The front half of a toy robot's torso meets the back in a plane through the waist axis, from which heights and depths count. It forms half of two hollow 26 mm trunnions ending 58 out, with 30 mm drive hexagons to 46.2, and of a 40 mm neck bearing below 210 high, under whose top a 50 mm flange holds the head, by which the robot, up to 3.2 kg, is carried. Shoulder brackets with 18 mm necks enter 85 out at heights 76.5–85.7 and 144.3–158, end in tenons 3.5 high, 71–75 out, and each bring 7 N fore-and-aft and 17 N inward from a pivot 128 out; arm links pass at 115. Two racks, 7.8 wide at depth 21, with backs at 90.7 (to the right arm) and 125.3 (to the left), flank a pinion at 109 whose 4 mm shaft ends in a 3 mm nose at depth 27.7; its gearbox spans −34 to 24.1 across (plus is the robot's left), with ears at (−21, 131) and (18, 131), depth 7.3. A 64 mm launcher disc turns at 167, depth 58.5–61; 200,000 yearly.

Neck and brackets are laid into notches before the back closes. The half is one ABS moulding with 2.2 mm walls, but 3.4 at the neck's top, from which the carried robot hangs with up to 3.2 × 9.81 = 31 N. Notches in its rim lean 3 degrees, because the mould's halves shut on each other there.

A bracket's 7 N acts 43 mm outside the wall. Notched webs hold the tenons about 11 behind the wall, so wall and web share the load as a couple: 7 × 43/11 = 27 N at the web, and 27 + 7 = 34 N at the wall. The 17 N goes straight into the wall.

Three notched ribs, at the middle and 40 to each side, guide the racks. The gearbox sits in a saddle, a 1.2 mm web at height 81, and on two posts tied by more webs. Another post holds the nose of the pinion's shaft in a 3.18 mm hole.

The launcher's disc has a 64.4 mm opening in a raised collar. Six posts take the back's screws. The trunnions' roots are rounded by 0.45, as they carry the torso.

The part in build123d (millimetres):

```python
"""Torso front."""

import functools
import math
from build123d import *

def tan(degrees):
    return math.tan(math.radians(degrees))


def polar(radius, degrees, centre=(0, 0)):
    return centre[0] + radius * math.cos(math.radians(degrees)), centre[1] + radius * math.sin(math.radians(degrees))


def rect(x0, x1, y0, y1, r=0):
    return [(x0, y0, r), (x1, y0, r), (x1, y1, r), (x0, y1, r)]


WALL = 2.2  # but for the neck's top
DRAFT = 1
RIB = 1.6  # at its free edge
RIB_DRAFT = 0.6
SHUT_OFF = 3  # the draft of notches and open ends, where the halves of a mould shut on each other
COVE = 1.1
ROOT_R = 0.45
PLAY = 0.3
PILOT = 2.3
POST_D = 6
WEB = 1.2  # deep webs, at their free edge
BARREL_D = 76
HUB_W = 70
TRUNK_W, TRUNK_EDGE, LEDGE = 96, 9, 41
TRUNK_SIDE = [(LEDGE - 1, -20, 0), (LEDGE, 44, 0), (88, 60, 120), (189, 60, 62), (189, -20, 0)]  # (height, depth from the parting)
SHOULDER_W, SHOULDER_EDGE = 170, 4
SHOULDER_SIDE = [(58, -20, 0), (93, 56, 5), (182, 56, 58), (182, -20, 0)]
LAUNCH_Z, COLLAR_D, COLLAR_OUT, DISC_D = 167, 76, 61, 64
BACKPACK, BACKPACK_OUT = rect(-41, 41, 50, 150, 14), 63  # speaker and socket
HUMP, HUMP_OUT = rect(-39, 39, 140, 197, 16), 39  # over the launcher's gearbox
TRUNNION_D, TRUNNION_HEX, HEX_END, TRUNNION_END = 26, 30, 46.2, 58
NECK_TOP = 210
NECK_SIDE = [(-10, 160, 0), (41, 160, 0), (41, 190, 8), (35.5, 196, 6), (35.5, NECK_TOP + 3, 0), (-10, NECK_TOP + 3, 0)]
NECK_BEAD = [(34.5, 200, 0), (36.4, 200.5, 0.6), (36.4, 203, 0.6), (34.5, 203.5, 0)]
ARM_Z = 115
ROOT_H = 29
HEAVY = 1
LIFT = 0.3  # profile shift of the loaded pinions, in modules
EAR_T = 2.5
PINION_TEETH = 14
WORM_BOX, WORM_BOX_H = [(-18, -34, 9), (43, -34, 4), (43, 24.1, 4), (12, 24.1, 3), (8, 17.6, 3), (-18, 17.6, 5)], 11.8
WORM_EARS = [(-22, -21), (-22, 18)]
PINION_Z = (12.4, 20)
CLUTCH_NOSE = 3
CLUTCH_END = 22.9
TORSO_SCREWS = [(side * x, y) for side in (1, -1) for x, y in ((64, 171), (64, 83), (20, -24))]
RACK_Z = 109
RACK_OUT = 21
RACK_W = 7.8
RACK_GUIDE = 40
RACK_BACK = {1: 9, -1: 11}
SADDLE_Z = 81
ARM_BOX_OUT = RACK_OUT - sum(PINION_Z) / 2
BRACKET_NECK = 18
BRACKET_Z = {"upper": (ROOT_H + 0.3, ROOT_H + 14), "lower": (-ROOT_H - 9.5, -ROOT_H - 0.3)}
BRACKET_TAIL = 10
TENON_L = 4
TENON_H = 3.5
TENON_X, TENON_WEBS = SHOULDER_W / 2 - BRACKET_TAIL - TENON_L / 2, {"upper": (21, 80), "lower": (-60, -27)}  # the webs that hold the tenons, above and below the racks
SPOOL_D = 40
NECK_WALL = 3.4


def outline(corners, inset=0, z=0):
    """A closed wire through corners (x, y, radius), moved inward by inset."""
    points = [Vector(x, y, z) for x, y, _ in corners]
    hand = math.copysign(1, sum(a.cross(b).Z for a, b in zip(points, points[1:] + points[:1])))
    bends = []
    for k, point in enumerate(points):
        come, go = (point - points[k - 1]).normalized(), (points[(k + 1) % len(points)] - point).normalized()
        turn = math.atan2(come.cross(go).Z, come.dot(go))
        left = Vector(0, 0, 1).cross(come + go).normalized()
        point += left * (hand * inset / math.cos(turn / 2))
        r = corners[k][2] and max(corners[k][2] - inset * hand * math.copysign(1, turn), 0.3)
        reach = r * abs(math.tan(turn / 2))
        bends.append((point - come * reach, point + left * math.copysign(r / math.cos(turn / 2) - r, turn), point + go * reach))
    edges = []
    for bend, after in zip(bends, bends[1:] + bends[:1]):
        if (bend[0] - bend[2]).length > 1e-6:
            edges.append(Edge.make_three_point_arc(*bend))
        edges.append(Edge.make_line(bend[2], after[0]))
    return Wire(edges)


def block(corners, z0, z1, inset=0, draft=DRAFT, edge=0):
    """The outline at z0, drawn to z1 and narrowing by the draft; edge rounds the far end."""
    solid = Solid.make_loft([outline(corners, inset, z0), outline(corners, inset + abs(z1 - z0) * tan(draft), z1)], ruled=True)
    return solid.fillet(edge, solid.faces().sort_by(Axis.Z)[-1 if z1 > z0 else 0].edges()) if edge > 0 else solid


def prism(corners, plane, a, b, inset=0):
    """The outline on a plane, drawn from a to b along its normal."""
    return Solid.extrude(plane * Face(outline(corners, inset, a)), plane.z_dir * (b - a))


def peg(d, z0, z1, at=(0, 0), draft=0):
    """Round, d across at z0, narrowing toward z1 by the draft (widening if that is negative)."""
    plane, h = Plane((*at, z0), (1, 0, 0), (0, 0, z1 - z0)), abs(z1 - z0)
    return Solid.make_cone(d / 2, d / 2 - h * tan(draft), h, plane) if draft else Solid.make_cylinder(d / 2, h, plane)


def rod(d, start, end):
    way = Vector(end) - Vector(start)
    return Solid.make_cylinder(d / 2, way.length, Plane(start, z_dir=way))


def bar(x0, x1, y0, y1, z0, z1):
    return Solid.make_box(abs(x1 - x0), abs(y1 - y0), abs(z1 - z0), Plane((min(x0, x1), min(y0, y1), min(z0, z1))))


def rib(x0, x1, y0, y1, tip, root):
    """A wall of these sizes at its free edge, thickening toward its root."""
    return block(rect(x0, x1, y0, y1), tip, root, draft=-RIB_DRAFT)


def turned(profile, inset=0):
    """The outline (radius, z, corner radius) turned about z; corners beyond the axis are cut off."""
    face = Plane.XZ * Face(outline(profile, inset))
    if min(r for r, _, _ in profile) < 0:
        face = face.split(Plane.YZ)
    return Solid.revolve(face, 360, Axis.Z)


def hexagon(flats, r=0):
    return [(*polar(flats / math.sqrt(3), 60 * k), r) for k in range(6)]


def one(shapes):
    """The single solid that a boolean leaves."""
    return max(Compound(shapes if isinstance(shapes, list) else [shapes]).solids(), key=lambda s: s.volume)


def inside_corners(part, length=0):
    """The edges, from that length up, at which two faces meet in a sharp inside corner."""
    sides = {}
    for face in part.faces():
        for edge in face.edges():
            if edge.length > length:
                sides.setdefault(edge, []).append(face.normal_at(edge @ 0.5))
    return ShapeList(edge for edge, normals in sides.items() if normals[0].cross(normals[-1]).dot(edge % 0.5) < -0.7)


def posts(spots, tip, root, d=POST_D):
    return [peg(d, tip, root, at, -RIB_DRAFT) for at in spots]


def pilots(spots, mouth, floor, d=PILOT):
    return [peg(d, mouth, floor, at, RIB_DRAFT) for at in spots]


def web(x0, x1, y0, y1, tip, root):
    """A deep rib along x or along y, with the least draft."""
    dx, dy = (0, WEB / 2) if y0 == y1 else (WEB / 2, 0)
    return block(rect(x0 - dx, x1 + dx, y0 - dy, y1 + dy), tip, root, draft=-0.55)


def clipped(solids, form):
    return [one(s & form) for s in solids]


def past_end(inset):
    """A shell's room runs out through an open end; a form that lies within the wall ends flush with it."""
    return inset if inset >= WALL else 0


def slice_of(side, width, inset, edge=0):
    """Part of a torso half: its side view, drawn across the width between two drafted faces."""
    solid = one(prism(side, Plane.YZ, -width, width, inset) & block(rect(-width / 2, width / 2, -100, 300), 0, 100, inset))
    flanks = [e for f in solid.faces() if abs(f.normal_at().X) > 0.99 for e in f.edges() if (e @ 0.5).Z > 0.01 and abs((e % 0.5).Z) < 0.9999]
    return solid.fillet(edge - inset, flanks) if edge else solid


@functools.cache
def torso_form(front, inset=0):
    """One half: x across, y up from the waist's axis, z out from the parting."""
    r = BARREL_D / 2
    hub = slice_of([(-r, -20, 0), (-r, r - 3, r + 4), (60, 47, 0), (60, -20, 0)], HUB_W, inset)
    trunk = slice_of(TRUNK_SIDE, TRUNK_W, inset, TRUNK_EDGE)
    shoulders = slice_of(SHOULDER_SIDE, SHOULDER_W, inset, SHOULDER_EDGE)
    neck = one(turned(NECK_SIDE, inset).rotate(Axis.X, -90) & block(rect(-60, 60, 100, NECK_TOP - (NECK_WALL - WALL) * inset / WALL), 0, 60, inset))
    key = one(prism(hexagon(TRUNNION_HEX), Plane.YZ, -60, 60, inset) & block(rect(-HEX_END, HEX_END, -30, 30), 0, 30, inset))
    journal = one(rod(TRUNNION_D - 2 * inset, (-70, 0, 0), (70, 0, 0)) & block(rect(-TRUNNION_END, TRUNNION_END, -30, 30), 0, 30, -past_end(inset), SHUT_OFF))
    if front:
        collar = peg(COLLAR_D + 2 - 2 * inset, 0, COLLAR_OUT - inset, (0, LAUNCH_Z), DRAFT)
        swellings = [collar.fillet(3 - inset, collar.edges().sort_by(Axis.Z)[-1:])]
    else:
        swellings = [block(BACKPACK, 0, BACKPACK_OUT - inset, inset, edge=4 - inset), block(HUMP, 0, HUMP_OUT - inset, inset, edge=4 - inset)]
    return one(trunk.fuse(hub, shoulders, neck, key, journal, *swellings))


RACK_R = HEAVY * PINION_TEETH / 2
RACK_OFF = RACK_R + HEAVY * LIFT  # from the pinion's axis to the middle of a rack's teeth


def box_ears(height):
    return [(y, height - x) for x, y in WORM_EARS]


def torso_windows():
    """Notches in the parting, for the shoulder brackets and the neck."""
    notches = [block(rect(side * (SHOULDER_W / 2 - 4), side * (SHOULDER_W / 2 + 0.5), ARM_Z + z0, ARM_Z + z1), BRACKET_NECK / 2 + 0.1, -0.1, -0.05, -SHUT_OFF) for side in (1, -1) for z0, z1 in BRACKET_Z.values()]
    return [*notches, one(rod(SPOOL_D + PLAY, (0, NECK_TOP - 5, 0), (0, NECK_TOP + 2, 0)) & block(rect(-30, 30, 100, NECK_TOP + 1.5), -0.1, 30, draft=SHUT_OFF))]


def tenon_webs():
    """Notched for the brackets' tenons: with the torso's wall they take an arm's load as a couple"""
    webs = []
    for kind, (low, high) in TENON_WEBS.items():
        foot = BRACKET_Z[kind][0]
        notch = block(rect(-WALL, WALL, foot, foot + TENON_H), BRACKET_NECK / 2 + 0.1, -0.1, -0.05, -SHUT_OFF)
        webs += [Pos(side * TENON_X, ARM_Z) * one(web(0, 0, low, high, 0, 70) - notch) for side in (1, -1)]
    return webs


def link_slots():
    return [block(rect(side * (SHOULDER_W / 2 - 4), side * SHOULDER_W / 2, ARM_Z - 4.5, ARM_Z + 4.5), RACK_OUT + 13, -0.1, draft=-SHUT_OFF) for side in (1, -1)]


def neck_bead():
    return one(turned(NECK_BEAD).rotate(Axis.X, -90) & bar(-60, 60, 100, NECK_TOP, 0, 60))


def arm_drive_frame():
    """The racks' guides, the pinion's outer bearing, and the webs and saddle that hold the arms' gearbox against a rack's thrust"""
    lid, floor, ear = RACK_OUT - RACK_W / 2, RACK_OUT + RACK_W / 2 + 0.15, ARM_BOX_OUT + EAR_T
    high, low = (side * (RACK_OFF + RACK_BACK[side] + 0.15) for side in (1, -1))
    guides = [(0, low, high), (RACK_GUIDE, RACK_OFF + 1.1, high), (-RACK_GUIDE, low, -RACK_OFF - 1.1)]
    ribs = [one(rib(x - RIB / 2, x + RIB / 2, RACK_Z + a - 4, RACK_Z + b + 4, lid, 70) - block(rect(x - 3, x + 3, RACK_Z + a, RACK_Z + b), floor, lid - 1, draft=-RIB_DRAFT)) for x, a, b in guides]
    spots, sides = box_ears(RACK_Z), (WORM_BOX[0][1], WORM_BOX[2][1])
    saddle = one(web(sides[0] - 6, sides[1] + 6, SADDLE_Z, SADDLE_Z, ear + 1, 70) - block(rect(*sides, SADDLE_Z - 3, SADDLE_Z + 3), ARM_BOX_OUT, ARM_BOX_OUT + WORM_BOX_H + 0.1, -0.06))
    ties = [web(spots[0][0], spots[1][0], spots[0][1] - 1, spots[0][1] - 1, ear, 70), web(-RACK_GUIDE / 2 - 1, RACK_GUIDE / 2 - 2, RACK_Z, RACK_Z, floor, 70)]
    gussets = [s for x, y in spots for s in (web(x, x, y - 2.8, y + 5, ear, 70), web(x, x, RACK_Z, y, floor, 70))]
    return [*ribs, saddle, *ties, *gussets, *posts(spots, ear, 70, 5.4), *posts([(0, RACK_Z)], floor, 70, 5.4)]


def round_torso_corners(half):
    """Inside the hub and under the neck's top, and at the roots of the trunnions, which carry the torso."""
    corners, inside = inside_corners(half.part, TRUNNION_D), set(half.edges(Select.LAST))
    fillet([edge for edge in corners if edge in inside], COVE)
    fillet([edge for edge in inside_corners(half.part, TRUNNION_D) if (edge @ 0.5).Y < TRUNNION_D / 2], ROOT_R)


with BuildPart() as front:
    add([torso_form(True), neck_bead()])
    add(block(rect(-6, 6, LAUNCH_Z + 30, NECK_TOP - 2.5, 5), 30, 39.5, edge=3))  # the pip over the launcher
    add(torso_form(True, WALL), mode=Mode.SUBTRACT)
    round_torso_corners(front)
    add(clipped([*posts(TORSO_SCREWS, 0, 70), *arm_drive_frame(), *tenon_webs()], torso_form(True, WALL / 2)))
    fillet([edge for edge in inside_corners(front.part, 60) if abs((edge @ 0.5).Y - SADDLE_Z) < WALL], ROOT_R)
    nose = ARM_BOX_OUT + CLUTCH_END
    add([*torso_windows(), *link_slots(), peg(DISC_D + 0.4, COLLAR_OUT - 4, COLLAR_OUT + 1, (0, LAUNCH_Z)), *pilots(TORSO_SCREWS, 0, 21),
         *pilots(box_ears(RACK_Z), ARM_BOX_OUT + EAR_T, ARM_BOX_OUT + 26), *pilots([(0, RACK_Z)], nose - 3, nose + 12, CLUTCH_NOSE + 0.18)], mode=Mode.SUBTRACT)

result = front.part
```
